This is the fixed body of a flat drone motor. Heights run from the arm's plate, z = 0; angles from the lead exit.

- Arm: four M4 screws on a 36 mm circle, at 45°; plate open between them.
- Bearings, 24 × 6: z 3 to 9, entered from below; z 13 to 19, from above, on a 0.6 mm spring washer. A 20.4 mm spacer flange turns between them.
- Stator: bore 57.5, z 10.5 to 18.5, bonded; key 3.8 wide, 0.7 high, at 180°.
- Screen, 55.4/27.2 × 0.4, at z 6.5; 55.52 mm heat sink on it.
- Cover: 24.5 × 0.8 flange, never proud of the face; 23.9 plug.
- Rotor: 87 mm ring from z 9.
- Three 2.5 mm leads, potted; their sleeves reach down to z 5.3.

Loads: 87 N upward at the lower bearing, 3.3 N m at the stator, 100 N on the rim. Cooling air enters here, and rain must drain. 1,500 a year.

The thin rim must take a 100 N push, so I use 7075-T6, turned in two chuckings and milled from both sides; 1,500 a year does not pay for casting tools.

A central tube holds both bearings. Its 21 mm shoulder stops the lower one against thrust and carries the spring washer. The lower seat is 23.98 mm for a press fit, the upper 24.01 mm so that its ring can float.

Four 4 mm spokes leave windows for air. Per spoke, 3.3 N m gives 30 N at the 27.5 mm radius, about 10 MPa. Outside them, eleven pockets leave a 0.8 mm floor on 1.2 mm ribs, and three 1 mm grooves break through it for air and drainage.

The stator seat is 57.42 mm, with 0.08 mm for adhesive. The rim stops at z 8.5, half a millimetre under the rotor. The leads leave through a 13 mm notch, and a groove in the floor locks their potting.

The part in CadQuery (millimetres):

```python
"""Base."""

from math import asin, cos, degrees, hypot, radians, sin, tan
import cadquery as cq

BOND = 0.08  # play on the diameter of a bonded seat
LEAD_IN = 0.3
BEARING_D = 24
BEARING_W = 6
LOWER_BEARING_Z, SPACER_H = 3, 4
SPACER_Z = LOWER_BEARING_Z + BEARING_W
UPPER_BEARING_Z = SPACER_Z + SPACER_H
TUBE_TOP = UPPER_BEARING_Z + BEARING_W
HOUSING_D = BEARING_D - 0.02
FLOATING_SEAT_D = BEARING_D + 0.01  # upper seat 24 H6, greased
HOUSING_MOUTH_D = BEARING_D + 0.2
WAVE_FITTED_H = 0.6
SHOULDER_BORE, SHOULDER_TOP = 21, UPPER_BEARING_Z - WAVE_FITTED_H
BASE_D, FACE_D = 87.3, 52
CONE_ANGLE = 8
MOUNT_PCD, MOUNT_THREAD, SPOKES, SPOKE_ANGLE = 36, 4, 4, 45  # arm interface: 4 x M4 on PCD 36
THREAD_MOUTH = 0.1
HUB_D, BOSS_W, SPOKE_W = 27.5, 7.4, 4
WINDOW_D, WINDOW_R, WINDOW_CHAMFER = 55, 3, 0.35
BAYS, RIB_W, BAY_INNER_D, BAY_OUTER_D, BAY_R = 12, 1.2, 57, 86, 1.5
BAY_FLOOR = 4.4
SLOT_DS, SLOT_W = (71.6, 75.6, 79.6), 1
SLOT_START, SLOT_Z = 13.5, BAY_FLOOR - 0.1  # the grooves begin in the top of the solid bay
NOTCH_X, NOTCH_W, NOTCH_R, NOTCH_MOUTH_R = 36.5, 13, 1.5, 0.5
RECESS_D = 24.6
RECESS_DEPTH = 0.9
FLOOR_Z, RIM_TOP, RIM_BORE, SPOKE_TOP = 5.2, 8.5, 85.3, 6.5
TUBE_D = 27
SEAT_BORE, SEAT_SHOULDER_D = 55.6, 58.6
KEYWAY_W, KEY_ANGLE = 4, 180
ANCHOR_X, ANCHOR_L, ANCHOR_W, ANCHOR_Z = 32.5, 14, 3.6, 3.7  # a groove that the potting fills and keys into
STATOR_BORE = 57.5
STACK_Z = 10.5
STACK_H = 8
STACK_TOP, SEAT_D = STACK_Z + STACK_H, STATOR_BORE - BOND


def polar(r, angle):
    return r * cos(radians(angle)), r * sin(radians(angle))


def cone_z(r):
    """Height of the base's outer face at radius r."""
    return max(r - FACE_D / 2, 0) * tan(radians(CONE_ANGLE))


def half_section(*corners):
    """The section of a turned piece, from its (diameter, height) corners."""
    return cq.Workplane("XZ").polyline([(d / 2, z) for d, z in corners]).close()


def sector(inner_d, outer_d, count, web, height):
    """One of count pockets between two circles, parted by straight webs, centred on +x."""
    inner_angle = 180 / count - degrees(asin(web / inner_d))
    outer_angle = 180 / count - degrees(asin(web / outer_d))
    return (
        cq.Workplane("XY")
        .moveTo(*polar(inner_d / 2, -inner_angle))
        .threePointArc((inner_d / 2, 0), polar(inner_d / 2, inner_angle))
        .lineTo(*polar(outer_d / 2, outer_angle))
        .threePointArc((outer_d / 2, 0), polar(outer_d / 2, -outer_angle))
        .close()
        .extrude(height)
    )


def intake_window():
    """An intake window between two spokes and their screw bosses."""
    window = sector(HUB_D, WINDOW_D, SPOKES, SPOKE_W, SPOKE_TOP)
    for angle in (-SPOKE_ANGLE, SPOKE_ANGLE):
        window = window.cut(
            cq.Workplane("XY").slot2D(MOUNT_PCD + BOSS_W, BOSS_W, angle).extrude(SPOKE_TOP)
        )
    # the flanks of the bosses run smoothly into their round ends
    smooth_r = hypot(MOUNT_PCD / 2, BOSS_W / 2)
    return (
        window.edges("|Z")
        .filter(lambda e: abs(hypot(e.Center().x, e.Center().y) - smooth_r) > 0.1)
        .fillet(WINDOW_R)
    )


def arc_groove(d):
    """A round-ended groove about the axis, open around +x."""
    r, h = d / 2, SLOT_W / 2
    start_x, start_y = polar(r, SLOT_START)
    dx, dy = polar(h, SLOT_START - 90)
    tip_x, tip_y = start_x + dx, start_y + dy
    return (
        cq.Workplane("XY", origin=(0, 0, SLOT_Z))
        .moveTo(*polar(r + h, SLOT_START))
        .threePointArc((-r - h, 0), polar(r + h, -SLOT_START))
        .threePointArc((tip_x, -tip_y), polar(r - h, -SLOT_START))
        .threePointArc((-r + h, 0), polar(r - h, SLOT_START))
        .threePointArc((tip_x, tip_y), polar(r + h, SLOT_START))
        .close()
        .extrude(FLOOR_Z - SLOT_Z)
    )


c = LEAD_IN
section = half_section(
    (RECESS_D + 2 * c, 0), (FACE_D, 0), (BASE_D, cone_z(BASE_D / 2)), (BASE_D, RIM_TOP),
    (RIM_BORE, RIM_TOP), (RIM_BORE, FLOOR_Z), (SEAT_SHOULDER_D, FLOOR_Z), (SEAT_SHOULDER_D, STACK_Z),
    (SEAT_D, STACK_Z), (SEAT_D, STACK_TOP - c), (SEAT_D - 2 * c, STACK_TOP), (SEAT_BORE, STACK_TOP),
    (SEAT_BORE, SPOKE_TOP), (TUBE_D, SPOKE_TOP), (TUBE_D, TUBE_TOP),
    (FLOATING_SEAT_D + 2 * c, TUBE_TOP), (FLOATING_SEAT_D, TUBE_TOP - c), (FLOATING_SEAT_D, SHOULDER_TOP),
    (SHOULDER_BORE + 2 * c, SHOULDER_TOP), (SHOULDER_BORE, SHOULDER_TOP - c), (SHOULDER_BORE, SPACER_Z), (HOUSING_D, SPACER_Z),
    (HOUSING_D, RECESS_DEPTH + c), (HOUSING_MOUTH_D, RECESS_DEPTH), (RECESS_D, RECESS_DEPTH), (RECESS_D, c))
window = intake_window()
bay = sector(BAY_INNER_D, BAY_OUTER_D, BAYS, RIB_W, BAY_FLOOR).edges("|Z").fillet(BAY_R)

base = section.revolve(360, (0, 0, 0), (0, 1, 0))

# intake windows, chamfered where they open into the cone
for i in range(SPOKES):
    base = base.cut(window.rotate((0, 0, 0), (0, 0, 1), i * 360 / SPOKES))
base = (
    base.edges()
    .filter(lambda e: abs(e.BoundingBox().zmax - cone_z(WINDOW_D / 2)) < 0.01)
    .chamfer(WINDOW_CHAMFER)
)

# pockets between the ribs; the bay of the leads stays solid
for i in range(1, BAYS):
    base = base.cut(bay.rotate((0, 0, 0), (0, 0, 1), i * 360 / BAYS))

# three grooves from inside break through the pocket floors as vent slots
for d in SLOT_DS:
    base = base.cut(arc_groove(d))

# lead notch, rounded at the rim, and the potting's groove
notch = (
    cq.Workplane("XY")
    .box(NOTCH_W, NOTCH_W, RIM_TOP, centered=(False, True, False))
    .edges("|Z")
    .fillet(NOTCH_R)
    .translate((NOTCH_X, 0, 0))
)
base = base.cut(notch).edges("|Z").edges(">X").fillet(NOTCH_MOUTH_R)
base = base.cut(
    cq.Workplane("XY", origin=(ANCHOR_X, 0, ANCHOR_Z))
    .slot2D(ANCHOR_L, ANCHOR_W, 90)
    .extrude(FLOOR_Z - ANCHOR_Z)
)

# keyway for the stator
base = base.cut(
    cq.Workplane("XY", origin=(0, 0, STACK_Z))
    .center(*polar(SEAT_D / 2, KEY_ANGLE))
    .rect(KEYWAY_W, KEYWAY_W)
    .extrude(STACK_H)
)

# mounting threads
base = (
    base.copyWorkplane(cq.Workplane("YX"))
    .polarArray(MOUNT_PCD / 2, SPOKE_ANGLE, 360, SPOKES)
    .cskHole(MOUNT_THREAD, MOUNT_THREAD + 2 * THREAD_MOUTH, 90, SPOKE_TOP)
)

result = base
```
